On a sorting robot, the small controller for the conveyor belt stands inside an aluminium tray.

What is given:
- The tray's floor is 3 mm thick and can be welded.
- The controller weighs 150 g and measures 100 x 50 mm. Its two ears, 5 mm thick, have their holes 118 mm apart.
- It is held by two M5 x 10 screws, put in from above. The tray stands on a column in its middle; the controller sits 150 mm to one side, where the underside is open and can be reached.
- The robot brakes hard all day, so the screws must hold.
- 100 a year.

The tray's 3 mm floor would give an M5 screw fewer than four turns of thread. Nuts could be reached from below, but past the ear and the floor an M5 x 10 screw has only 2 mm left, and a nut is 4.7 mm high. So I weld a thicker plate to the floor and tap that.

It is 6 mm aluminium, cut by laser. Behind a 5 mm ear, an M5 x 10 screw enters 5 mm, about six turns, and its tip stays 1 mm short of the tray. That is ample for a 150 g unit.

The plate is 140 x 50 mm: as wide as the controller, and 11 mm longer than the hole centres at each end, so the threads stay away from the edge and the weld. The corners are rounded 6 mm. Aluminium lets it be welded to the tray directly.

CAD program (build123d, mm):

```python
"""Controller pad. The origin is the middle of the tray, on top of its floor; the plate lies 150 mm from it, toward -X."""

from build123d import *

def corners(x, y, about=(0, 0)):
    return [(about[0] + i * x, about[1] + j * y) for i, j in ((1, 1), (-1, 1), (-1, -1), (1, -1))]


EAR = 9
UNITS = {"Compact battery": (260, 150, 115), "Sorter battery": (200, 105, 100), "Lifter battery": (290, 175, 160), "Servo drive": (150, 78, 36),
         "Computer": (150, 78, 36), "Contactor pair": (84, 44, 66), "Main fuse": (56, 26, 28), "Converter": (70, 46, 24),
         "Charging shoe": (64, 40, 22), "Code camera": (52, 52, 54), "Scanner": (102, 104, 152), "Arm controller": (300, 220, 170),
         "Tool interface": (60, 40, 30), "Roller controller": (100, 50, 24), "Traction controller": (180, 100, 60), "Stacker battery": (560, 156, 550),
         "Power pack": (200, 170, 200), "Traction contactors": (110, 58, 84), "Traction fuse": (80, 36, 36), "Safety controller": (130, 50, 40),
         "Height encoder": (90, 90, 70), "Sensor hub": (90, 30, 54)}
BOARD_HOLES = (61, 34)
CONTROLLER_PAD = 6
HEAD_UNITS = [("Roller controller", -150, 0, 90)]
CUT = Mode.SUBTRACT
CENTRE = [(0, 0)]


def moved(points, x, y, angle=0):
    """Points of a unit's own plan, where that unit stands."""
    return [tuple(Vector(*p).rotate(Axis.Z, angle) + Vector(x, y))[:2] for p in points]


def pad(sketch, z0, z1, on=Plane.XY, mode=Mode.ADD):
    """Extrudes a sketch between two heights over a plane."""
    extrude(on.offset(z0) * sketch, amount=z1 - z0, dir=on.z_dir, mode=mode)


def block(length, width, z0, z1, at=CENTRE, r=0, on=Plane.XY, mode=Mode.ADD):
    with BuildSketch() as sketch:
        with Locations(*at):
            RectangleRounded(length, width, r) if r else Rectangle(length, width)
    pad(sketch.sketch, z0, z1, on, mode)


def boss(d, z0, z1, at=CENTRE, on=Plane.XY, mode=Mode.ADD):
    with BuildSketch() as sketch:
        with Locations(*at):
            Circle(d / 2)
    pad(sketch.sketch, z0, z1, on, mode)


def bore(d, z0, z1, at=CENTRE, on=Plane.XY):
    boss(d, z0, z1, at, on, CUT)


def ears(unit):
    return [(side * (UNITS[unit][0] / 2 + EAR), 0) for side in (-1, 1)]


def unit_holes(layout, z0, z1, on=Plane.XY):
    """The tapped holes and openings that a plate has for the electrical units on it."""
    bore(5, z0, z1, [p for unit, *place in layout if unit in UNITS for p in moved(ears(unit), *place)], on)
    for unit, *place in layout:
        if unit == "Interface board":
            bore(3, z0, z1, moved(corners(*BOARD_HOLES), *place), on)
        if unit == "Code camera":
            bore(44, z0, z1, [tuple(place[:2])])
        if unit == "Charging shoe":
            bore(26, z0, z1, moved([(-17, 0), (17, 0)], *place))


with BuildPart() as plate:  # the tray is too thin for a thread
    block(50, 140, 0, CONTROLLER_PAD, [HEAD_UNITS[0][1:3]], r=6)
    unit_holes(HEAD_UNITS, 0, CONTROLLER_PAD)

result = plate.part
```
